Body for a hand-operated needle valve that lets nitrogen at 0.2 bar into a vacuum chamber. Even fully open, it may pass no more than 8 L/min once the chamber is back at atmospheric pressure, or the chamber's relief valve can't keep up. It sees vacuum and solvent vapour. 400 a year.

Datum: the valve's axis, at the back of the front panel; distances run backward unless noted.

- Panel: 1.5 thick, hole 20.3; nut M20 x 1, 3 thick.
- Stem gland: M14 x 1, screwed in from the front, its end at 0.
- Bronze needle, put in from the front: M10 x 1 thread from 3 to 12 when shut, opening by 3 turns; 8 mm stem with an O-ring at 22; cone that closes on an edge of 4 diameter at 34.
- Outlet coupling: M10 x 1, on the axis, seat at 48, facing back.
- Inlet coupling: M10 x 1, at 30, facing up, seat 15.5 above the axis. Both couplings screw in 7.

Nearly everything here lies on one axis, so the body is turned from 316L bar, 35 mm in diameter, and then milled and drilled for the inlet. The bronze needle won't gall in it.

The bores step down from the front, so one setting cuts them all in line: gland thread, M10 needle thread, 8 mm bore for the O-ring, and a 4 mm seat. A cone between thread and bore leads the O-ring in without cutting it. A neck of M20 x 1, 7 mm long, passes the panel.

The flow limit is built into the body, where no setting of the needle can change it. Below the inlet thread, a 1 mm hole leads into the needle's room. From 0.2 bar into atmospheric pressure it passes about 0.8 × 0.785 mm² × 173 m/s = 6.5 L/min. A 1.5 mm hole would pass more than twice that.

A flat milled 15.5 mm above the axis gives the inlet's sealing ring its seat.

The part in CadQuery (millimetres):

```python
"""Gas valve body."""

import math
import cadquery as cq

NECK_D = 20
NECK_L = 7
GLAND_D = 14
GLAND_TAP = 8.5
STEM_D = 8
NEEDLE_BODY_D, NEEDLE_BODY_L, NEEDLE_FLAT = 35, 48, 15.5
NEEDLE_THREAD = 10
NEEDLE_PITCH = 1
NEEDLE_TAP_Z = -14
NEEDLE_BORE_Z = -27
NEEDLE_PORT_Z, NEEDLE_SEAT_Z, NEEDLE_SEAT_D, NEEDLE_ROOM = -30, -34, 4, 7.8
GAS_ORIFICE = 1  # passes 6.5 l/min from 0.2 bar, which the relief line lets off at 11 mbar
SMALL = {"stud": 10, "pitch": 1, "tap": 8.5}


def turned(*outline):
    """A solid of revolution about z, from an outline of (diameter, z)."""
    return (
        cq.Workplane("XZ")
        .polyline([(d / 2, z) for d, z in outline])
        .close()
        .revolve(360, (0, 0, 0), (0, 1, 0))
    )


def tapped_hole(d, pitch, deep, z):
    """A blind thread up from z, with the drill's point; its core hole goes two pitches further."""
    core, end = d - pitch, z + deep + 2 * pitch
    return turned((0, z), (d, z), (d, z + deep), (core, z + deep), (core, end),
                  (0, end + core / 2 / math.tan(math.radians(59))))


def valve_neck(z, floor):
    """Outline of the neck that passes the fascia, from its shoulder at z to the floor of its core hole: M20 x 1 outside, M14 x 1 inside."""
    mouth = z + NECK_L
    return [(NECK_D, z), (NECK_D, mouth - 0.8), (NECK_D - 1.6, mouth), (GLAND_D, mouth), (GLAND_D, mouth - GLAND_TAP), (GLAND_D - 1, mouth - GLAND_TAP), (GLAND_D - 1, floor)]


rear, floor, core = -NEEDLE_BODY_L, NECK_L - GLAND_TAP - 2, NEEDLE_THREAD - NEEDLE_PITCH
body = turned((NEEDLE_SEAT_D, rear), (NEEDLE_BODY_D - 2, rear), (NEEDLE_BODY_D, rear + 1), (NEEDLE_BODY_D, 0), *valve_neck(0, floor),
              (NEEDLE_THREAD, floor), (NEEDLE_THREAD, NEEDLE_TAP_Z), (core, NEEDLE_TAP_Z), (core, NEEDLE_TAP_Z - 2), (STEM_D, NEEDLE_TAP_Z - 3.5),  # the cone leads the O-ring in
              (STEM_D, NEEDLE_BORE_Z), (NEEDLE_ROOM, NEEDLE_BORE_Z), (NEEDLE_ROOM, NEEDLE_SEAT_Z), (NEEDLE_SEAT_D, NEEDLE_SEAT_Z))

# gas out
body = body.cut(tapped_hole(SMALL["stud"], SMALL["pitch"], SMALL["tap"], rear))

# gas in
inlet = cq.Workplane("ZX", origin=(0, NEEDLE_FLAT, NEEDLE_PORT_Z))
body = body.cut(inlet.rect(2 * NEEDLE_BODY_L, NEEDLE_BODY_D).extrude(5))
body = body.copyWorkplane(inlet).cboreHole(
    SMALL["stud"] - SMALL["pitch"], SMALL["stud"], SMALL["tap"], SMALL["tap"] + 2 * SMALL["pitch"]
)
body = body.cut(inlet.circle(GAS_ORIFICE / 2).extrude(-NEEDLE_FLAT))

result = body
```
